In a gale this part keeps the low end of a cleaning robot on its solar module. v runs outward from the guide rollers' axes, z up from the module frame's top (mm).

- Carrier: underside at z −5, M6 nuts at x ±80, v −14.5 and 7. Must release from below.
- Module edge at v −150, underside z −35; neighbours may sit 20 lower. Reach at least 80 under it.
- Lock tube, 18 diameter, at x −23, v 4, with 9.5 mm screw heads 15 either side.
- Cable grommets, 18 wide, at x 0 and ±54, v 25.
- M12 sensor along v at x 0, z −28.
- Two rollers on M8 studs, x ±70, v −95.
- Sensor bar below: M5 at x ±60, v −225.
- Cable clips below: M4 at x ±44, v −65 and −155.
- Uplift 220 N, anywhere on the lap.
- 1,500 a year.

The load path runs down from the carrier and then inward under the frame, so one sheet with two bends does it: 5 mm 5052-H32, 190 mm wide, laser cut, with 7 mm inner radii.

The toe's top lies at z −55, which leaves the 20 mm for a low neighbour. Its tip at v −240 laps the frame by 90 mm.

With 220 N at the tip, 225 mm from the inner pair of screws, the moment is 50 N·m. In the sheet there, less two 6.6 mm holes, that gives 50,000 / 737 = 68 MPa.

Four 6.6 mm holes take M6 screws from below. The inner pair's edges lie only 2.2 mm from the upper bend, and the edge of the sensor's 12.5 mm hole 4.75 mm, so bending would pull them oval. These three are drilled after bending, the sensor's with a drill long enough to reach in under the heel. A 42 × 20 window clears the lock tube and its screw heads, and three 19 mm holes clear the grommets. The bar's M5 screws are countersunk into the toe's top, so nothing stands up toward the frame. The clips' M4 threads are cut straight into the sheet. The heel runs out to v 60.

CAD program (CadQuery, mm):

```python
"""Lower hook. z = 0 is the heel's underside, 10 below the module frame's top."""

import cadquery as cq

WHEEL_D = 120
AXLE_Z = WHEEL_D / 2
SKEW_GAP = 90  # the lower guide rollers stand this far off the frame, and have no drive; off the row the robot stands on its four guide rollers
NECK_END = -61
KEEL_T = 4
KEEL_Z = AXLE_Z + NECK_END - KEEL_T
HOOK_T = 5
HOOK_R = 7
HOOK_W = 190
HOOK_Z = -55
HOOK_LEG_V = -27
HOOK_LAP = 90
LOWER_HEEL = 60
HOOK_ROOT_Z = KEEL_Z - HOOK_T
FRAME_VS = -WHEEL_D / 2, -WHEEL_D / 2 - SKEW_GAP  # the module's upper and lower edge
HOOK_SCREWS = [(x, v) for x in (-80, 80) for v in (-14.5, 7)]
FLOAT = 35  # the skew rollers let the robot slide this far up the slope, or yaw 5.7 degrees; the upper hook still laps 55 and the upper wheels 30
SKEW_ROLLER_D = 40
SKEW_ROLLER_X = 70
SKEW_ROLLERS_AT = [(x, FLOAT + SKEW_ROLLER_D / 2 - WHEEL_D / 2 - SKEW_GAP) for x in (-SKEW_ROLLER_X, SKEW_ROLLER_X)]
LOCK_X = 23
LOCK_V = 4
LOCK_WINDOW = (42, 20)
LOCKS_AT = (LOCK_X, LOCK_V), (-LOCK_X, LOCK_V)  # upper and lower, in line up the slope
LOCK_GUIDE_D = 18
SENSOR_X = 46
SENSOR_Z = -28
EDGE_INSET = 60
EDGE_SIZE = (30, 10, 11)
EDGE_VS = [v - EDGE_INSET for v in FRAME_VS]
BAR_W = 20
BAR_SCREW_X = 60
BAR_VS = [v - (BAR_W + EDGE_SIZE[1]) / 2 for v in EDGE_VS]
P_CLIP_REACH = 10
TOE_CLIP_VS = [(-65,), (-65, -155)]
SENSOR_LEAD_V = 25
LEAD_HOLE = 16
SENSOR_XS, EDGE_LEAD_XS = [(-SENSOR_X, 0, SENSOR_X), (0,)], (69, 54)  # upper, lower
LEAD_XS = [(-x, *between, x) for x, between in zip(EDGE_LEAD_XS, SENSOR_XS)]
SUNK_HOLE = 5.3
SUNK_MOUTH = 11.6

heel_top = cq.Workplane("XY", origin=(0, 0, HOOK_T))
toe_top = cq.Workplane("XY", origin=(0, 0, HOOK_Z - HOOK_ROOT_Z))
leg_front = cq.Workplane("XZ", origin=(0, HOOK_LEG_V - HOOK_T, SENSOR_Z - HOOK_ROOT_Z))


def hook_taps(e):
    return [(side * (EDGE_LEAD_XS[e] - P_CLIP_REACH), v) for v in TOE_CLIP_VS[e] for side in (-1, 1)]


def bar_seats(e):
    """Where the sensor bar's screws are sunk into the top of the toe."""
    return [(side * BAR_SCREW_X, BAR_VS[e]) for side in (-1, 1)]


def hook(e, heel_v, lock_room):
    """Carries the sensors, and reaches under the module frame against the wind. It unscrews from below, so that a dead robot can be lifted off."""
    root, drop = HOOK_LEG_V + HOOK_R, HOOK_ROOT_Z - HOOK_Z - 2 * HOOK_R
    outer_r = HOOK_R + HOOK_T
    toe_root = HOOK_LEG_V - outer_r
    toe_end = FRAME_VS[e] - HOOK_LAP
    toe_z = HOOK_Z - HOOK_T - HOOK_ROOT_Z
    bracket = (
        cq.Workplane("YZ")
        .moveTo(heel_v, 0)
        .lineTo(root, 0)
        .tangentArcPoint((-HOOK_R, -HOOK_R))
        .vLine(-drop)
        .tangentArcPoint((-outer_r, -outer_r))
        .lineTo(toe_end, toe_z)
        .vLine(HOOK_T)
        .lineTo(toe_root, toe_z + HOOK_T)
        .tangentArcPoint((HOOK_R, HOOK_R))
        .vLine(drop)
        .tangentArcPoint((outer_r, outer_r))
        .lineTo(heel_v, HOOK_T)
        .close()
        .extrude(HOOK_W / 2, both=True)
        .edges("|Z and >Y")
        .fillet(5)
        .edges("|Z and <Y")
        .fillet(10)
    )
    window = (
        cq.Workplane("XY")
        .box(LOCK_WINDOW[0], lock_room, 4 * HOOK_T)
        .edges("|Z")
        .fillet(LOCK_GUIDE_D / 2)
        .translate((LOCKS_AT[e][0], LOCK_V + (lock_room - LOCK_WINDOW[1]) / 2, 0))
    )
    return (
        bracket.cut(window)
        .copyWorkplane(heel_top)
        .pushPoints(HOOK_SCREWS)
        .hole(6.6, HOOK_T)
        .copyWorkplane(leg_front)
        .pushPoints([(x, 0) for x in SENSOR_XS[e]])
        .hole(12.5, HOOK_T)
        .copyWorkplane(toe_top)
        .pushPoints(hook_taps(e))
        .hole(4, HOOK_T)
        .copyWorkplane(toe_top)
        .pushPoints(bar_seats(e))
        .cskHole(SUNK_HOLE, SUNK_MOUTH, 90, HOOK_T)
    )


grommet_rooms = [(x, SENSOR_LEAD_V) for x in LEAD_XS[1]]

result = (
    hook(1, LOWER_HEEL, LOCK_WINDOW[1])
    .copyWorkplane(heel_top)
    .pushPoints(grommet_rooms)
    .hole(LEAD_HOLE + 3, HOOK_T)
    .copyWorkplane(toe_top)
    .pushPoints(SKEW_ROLLERS_AT)
    .hole(8.4, HOOK_T)
)
```
